- Brings the light of a status lamp inside a charging dock up to the top of its lid.
- All heights are from the floor, on one vertical axis.
- Lid: top at 129 mm, underside at 126.2, with a 3.4 mm hole. The light must end flush with the top.
- Deck below the lid: a 5 mm hole from 108 to 110 mm. The lid is loose and is lifted off by hand with this part in it, so the part must find the hole again.
- Circuit board with the lamp: upper edge at 102 mm; nothing may touch it.
- Indoors, wiped with a damp cloth, pressed by fingers.
- 100,000 pieces a year.

The lamp sits more than 20 mm below the surface, so a clear rod has to carry its light. Polycarbonate is clear and does not crack when a finger presses on it. The mould is polished, because light stays in the rod only while its sides are smooth.

The upper end is 3.32 mm across, 0.04 mm free a side in the lid's hole, and ends flush at 129 mm. A 6 mm flange under the lid stops the rod there and takes the adhesive, which keeps a finger from pushing the rod in.

Below the flange the rod narrows from 3.6 to 3.1 mm, which frees it from the mould and leads it into the deck's 5 mm hole with about 0.9 mm to spare all round. It ends at 106 mm: 2 mm below the deck, so little light spills under the lid, and 4 mm above the board.

The model, in CadQuery:

```python
"""Light pipe."""

import cadquery as cq

DOCK_WALL = 2.8
Z_DOCK_LID = 108
DOCK_HEIGHT = 129

pipe = (
    cq.Workplane("XZ")
    .polyline([
        (0, DOCK_HEIGHT),
        (1.66, DOCK_HEIGHT),
        (1.66, DOCK_HEIGHT - DOCK_WALL),
        (3, DOCK_HEIGHT - DOCK_WALL),
        (3, DOCK_HEIGHT - DOCK_WALL - 1.4),
        (1.8, DOCK_HEIGHT - DOCK_WALL - 1.4),
        (1.55, Z_DOCK_LID - 2),
        (0, Z_DOCK_LID - 2),
    ])
    .close()
    .revolve(360, (0, 0, 0), (0, 1, 0))
)

result = pipe
```
